Some 25 cables, 1.6 to 4 mm thick, run lengthwise through a drone's spine above its finned heat sinks. Please design the support that keeps them off the fins; two stand on each aircraft, so 80 a year.

It stands on a 2 mm aluminium plate, which has 3.4 mm holes 33 mm each side of the centre line. Only the plate's underside can be reached with a driver once the support is on. Heights are from the plate's top. The fins reach 31 mm and lie within 28 mm of the centre line, about 12 mm from the support along the aircraft. Ahead of the front support they run on, with one break, to 133 mm from it; the nose's cables come in 174 mm ahead of it, 13.5 to 20 mm up. Nothing may stand above 75 mm, and there are 10 mm along the aircraft to stand in.

Cooling air flows lengthwise past the sinks and should not be blocked. The cables arrive with their plugs on and are changed in service. The load is their weight and the rotors' vibration.

The fins set the height: the crossbar's top is at 32 mm, 1 mm above them. That keeps the cables clear only at the bar. Toward the nose even a taut cable falls from 32 to 20 mm over 174 mm, so at the last fins it is at 32 − 12 × 133 / 174 = 23 mm, 8 mm below their tops, and a slack one sags onto the nearer fins too. So the heat sinks' designer is asked to give each pair of sinks a strip of glass-fibre laminate across its fins, 1 mm thick, 56 mm wide and 48 mm long, held with silicone; its top is then level with the bar and the air still flows beneath. The strip's two cut ends, which the cables cross, must be sanded round and covered with the same silicone, as bare glass fibre would wear the insulation. The strip covers the sinks' own screws, so it goes on after them and is cut free when a sink must come off. The model still lacks these strips, and the supports alone do not keep the loom off the fins, so the strips must be added before this is built. Below the bar an opening 58 mm wide and 28 mm high lets the cooling air through between two 8 mm legs.

Above the bar is a yoke with room of 64 × 36 mm for the loom. Its top has a 14 mm gap, so a cable is laid in from above and need not be threaded with its plug on. The whole is 71 mm high and 7 mm deep, which leaves space in the 10 mm slot.

Each leg has a 2.3 mm pilot hole, 12 mm deep, for a thread-forming screw from under the plate; no nut is needed.

Sintered PA12 is light, does not conduct and has no sharp burrs to chafe the cables. But with the rotors' vibration square edges would still wear the insulation where the cables cross them, so those of the bar's top, the yoke and the gap are rounded by 1 mm. The profile is flat, so it is printed lying on its side.

The part in CadQuery (millimetres):

```python
"""Loom holder. A bridge with a yoke on it; the cables are laid in through the gap at the top."""

import cadquery as cq

PILOT_D = 2.3
PLATE_Z = 138
CENTRAL_T = 2
PLATE_TOP = PLATE_Z + CENTRAL_T
HOLDER = (74, 7, 71)
HOLDER_PITCH = 66
HOLDER_BAR = 168
HOLDER_ROUND = 1  # rounding of the edges that the cables cross

width, depth, high = HOLDER
bar = HOLDER_BAR - PLATE_TOP
upright = (True, True, False)

opening = cq.Workplane("XY").box(2 * HOLDER_PITCH - width, depth, 2 * bar).edges("|Y").fillet(4)
yoke = (
    cq.Workplane("XY", origin=(0, 0, bar + 4))
    .box(width - 10, depth, high - bar - 7, centered=upright)
    .edges("|Y")
    .fillet(3)
)
gap = cq.Workplane("XY", origin=(0, 0, bar + 4)).box(14, depth, high, centered=upright)
holder = cq.Workplane("XY").box(width, depth, high, centered=upright).cut(opening).cut(yoke.union(gap))


# On both faces the edges of the bar's top, the yoke and the gap; through the depth only the gap's corners
def crossed(e):
    c = e.Center()
    return c.z > bar + 1 and abs(c.x) < width / 2 - 1 and (abs(c.y) > depth / 2 - 0.1 or abs(c.x) < 8)


holder = holder.edges().filter(crossed).fillet(HOLDER_ROUND)

pilots = cq.Workplane("XY").rarray(HOLDER_PITCH, 1, 2, 1).circle(PILOT_D / 2).extrude(12)

result = holder.cut(pilots)
```
